- Task: turn three fixed cutter blades at 55 rpm and hold their spacing.
- Datum: inner face of the left bush's flange; x to the right. The right flange's face is at x = 252.
- Bushes: 8 mm bore, 8 mm long with their 2 mm flanges.
- Blades: 12 mm bore, cutting faces at x = 36, 126 and 216. Each has an M4 set screw with a 90° cone point, at x = 51, 111 and 201.
- Gear, left of the left bush: 10 mm wide, D-shaped bore of 8.04 mm with its flat 3.07 mm from the axis.
- Load: 0.73 N m in a jam; 25 N net thrust to the left.
- Room: 32 mm left of the datum. On the right a motor stands at x = 266.
- Oily paper dust; indoors.
- 4,000 a year.

Card size depends on where the blades sit, so the shaft itself carries their places: three 90° dimples, 1.5 mm deep, at the pitch of the set screws. A cone point draws each blade to its dimple, and nobody has to measure.

The shaft is C45, turned, milled and ground. The body is 11.96 mm for the 12 mm blade bores, and the journals are 7.96 mm for the bushes.

The thrust holds the left shoulder to its flange, so that end locates the shaft. The shoulders are 251.2 mm apart, which leaves 0.8 mm in all for the frame's tolerance.

The left journal is 21.5 mm long. Beyond the bush it has a flat 3.02 mm from the axis, by which the gear drives the shaft, and a 6 mm groove for a clip outside it. At 0.73 N m even a plain 6 mm section sees only 16 x 730 / (π x 6³) = 17 MPa. The right journal is plain and 9 mm long, and stops short of the motor.

The part in OpenSCAD (millimetres):

```openscad
// Short bottom shaft. Origin: the left shoulder, drawn 0.1 to the right of the datum, with Z to the right. The gear on the left end drives it.

$fn = 96;

CARD = [90, 54, 0.3];
SHAFT_D = 11.96;
JOURNAL_D = 7.96;
BORE = 12;
CENTRE_HOLE = 2.5;
FIXED_SCREW = 15;
DIMPLE = 1.5;  // the cone of each set screw finds its place in a dimple of the shaft
GEAR_W = 10;
BUSH_L = 8;
BUSH_FLANGE = [16, 2];
// the net thrust holds this shaft to its left bush; the right end has slack
END_FLOAT = 0.1;
SLACK = 0.6;
GEAR_AT = BUSH_L + 2 * END_FLOAT;
FLAT = 7 - JOURNAL_D / 2;
CLIP_D = 6;
CLIP_GROOVE = 0.75;
PLAIN_END = 9;
DRIVE_END = 21.5;
CLIP_AT = GEAR_AT + GEAR_W + 0.1;
LEFT_X = 34;
INNER_X = 290;
SLOT_X = 162;
CUTS = [[-CARD[0], -1], [0, 1], [CARD[0], 1]];  // cutting face, from the middle one, and the way it looks: 1 is right, -1 left
SHOULDER_X = LEFT_X + BUSH_FLANGE[1] + END_FLOAT;

// [radius, distance from the shoulder], outward.
function journal(driven) =
    let (
        r = JOURNAL_D / 2,
        end = driven ? DRIVE_END : PLAIN_END,
        groove = [
            [r, CLIP_AT],
            [CLIP_D / 2, CLIP_AT],
            [CLIP_D / 2, CLIP_AT + CLIP_GROOVE],
            [r, CLIP_AT + CLIP_GROOVE]
        ],
        centre = [[CENTRE_HOLE / 2, end], [0, end - CENTRE_HOLE / 2 / tan(30)]]
    )
    concat([[r, 0]], driven ? groove : [], [[r, end - 0.5], [r - 0.5, end]], centre);

function reversed(list) = [for (i = [len(list) - 1 : -1 : 0]) list[i]];

length = INNER_X - LEFT_X - 2 * (BUSH_FLANGE[1] + END_FLOAT) - SLACK;
dimples = [for (c = CUTS) SLOT_X + c[0] - c[1] * FIXED_SCREW - SHOULDER_X];

profile = concat(
    [for (p = reversed(journal(true))) [p[0], -p[1]]],
    [[SHAFT_D / 2, 0], [SHAFT_D / 2, length]],
    [for (p = journal(false)) [p[0], length + p[1]]]
);

module flat() {
    translate([FLAT + 2, 0, -GEAR_AT - 10])
        cube([4, BORE, 20], center = true);
}

module dimple() {
    translate([SHAFT_D / 2 - DIMPLE, 0, 0])
        rotate([0, 90, 0])
            cylinder(h = 2 * DIMPLE, r1 = 0, r2 = 2 * DIMPLE);
}

module shaft() {
    difference() {
        rotate_extrude() polygon(profile);
        flat();
        for (z = dimples) translate([0, 0, z]) dimple();
    }
}

shaft();
```
